- Carries the cam of a strap-notching tool and sets how deep the notches go. Turning it half round must shift the cam's height by at least 0.5 mm.
- Datum: the inner face of the frame's wall.
- Frame: Ø15 bore, 7 mm long, outward from the datum. Cover: Ø15 bore, from 27 to 32.2 mm on the other side; the cover's face is at 33 mm, but a round mark 0.8 mm deep is sunk about the bore.
- Between them, centred at 13.5 mm, turns the cam: 16 mm wide, Ø22 bore, on a full ring of Ø2 x 15.8 loose needle rollers with 0.02 mm of play. The rollers run straight on this shaft. A loose ring on each side of the cam, 5.4 mm wide with an 18.2 mm bore, sits on the shaft too and keeps cam and rollers in place.
- A 2 mm setting plate with a hexagon hole 12.2 mm across flats lies on the frame's outer face and locks the angle. The user must see which way the shaft is set.
- Notching presses on the cam with 13 kN, 250,000 times.
- 2,000 a year; greased, but grit gets about.

Rollers running straight on the shaft make it a bearing race, so it is 16MnCr5, turned, case-hardened and ground.

The race is 22 - 4 - 0.02 = 17.98 mm across. I set it 0.3 mm off the axis of the journals, which moves the cam by 0.6 mm over half a turn. Journals of 14.95 mm run in both bores. The race is larger than either bore and 26.8 mm long, so the walls hold the shaft endways and no clip is needed. They leave it 0.2 mm, but with the race midway the journal's end is already flush with the frame's outer face, where the setting plate stops it. The play is therefore 0.1 mm.

Half of 13 kN acts at each bearing, and the moment under the cam is 6,500 x 12.55 = 82,000 N·mm. Over a section modulus of 571 mm³ that is 143 MPa, low enough for the cycles.

The hexagon is 12 mm across flats. Its corners measure 13.9 mm, so it passes through the frame's bore. A dot on its end marks the side of the throw.

The model, in CadQuery:

```python
"""Eccentric shaft."""

import math
import cadquery as cq

COVER_FACE, SLIDEWAY = -33, 27
MID = -SLIDEWAY / 2  # the middle of the strap
JOURNAL_D = 15
RUN = 0.05
WALL_SEAT = 7
ROLLER_D = 2
ROLLER_PLAY = 0.02
CAM_BORE = 22
CAM_SHAFT_D = CAM_BORE - 2 * ROLLER_D - ROLLER_PLAY
THROW, SHAFT_HEX, DOT_X, DOT_D = 0.3, 12, -4, 2
PLATE_T = 2

CENTRE_HOLE, CAM_SHAFT_L, HEX_L = 3.2, SLIDEWAY - 0.2, PLATE_T + 0.2

shaft = (
    cq.Workplane("XY", origin=(0, 0, -WALL_SEAT))
    .circle((JOURNAL_D - RUN) / 2)
    .extrude(WALL_SEAT - COVER_FACE)
    .edges("%CIRCLE")
    .chamfer(0.4)
)

cam = (
    cq.Workplane("XY", origin=(-THROW, 0, -MID - CAM_SHAFT_L / 2))
    .circle(CAM_SHAFT_D / 2)
    .extrude(CAM_SHAFT_L)
    .faces(">Z")
    .edges()
    .chamfer(0.4)
)

hex_r = SHAFT_HEX / math.sqrt(3)  # to a corner
hexagon = (
    cq.Workplane("XY", origin=(0, 0, -WALL_SEAT - HEX_L))
    .polyline(
        [
            (hex_r * math.cos(math.radians(a)), hex_r * math.sin(math.radians(a)))
            for a in range(0, 360, 60)
        ]
    )
    .close()
    .extrude(HEX_L)
)

dot = (
    cq.Workplane("XY", origin=(DOT_X, 0, -WALL_SEAT - HEX_L))
    .circle(DOT_D / 2)
    .extrude(0.5)
)

centre = (
    cq.Workplane("XZ")
    .moveTo(0, -COVER_FACE)
    .lineTo(CENTRE_HOLE / 2, -COVER_FACE)
    .lineTo(0, -COVER_FACE - CENTRE_HOLE / 2 * math.sqrt(3))
    .close()
    .revolve(360, (0, 0, 0), (0, 1, 0))
)

result = shaft.union(cam).union(hexagon).cut(dot).cut(centre)
```
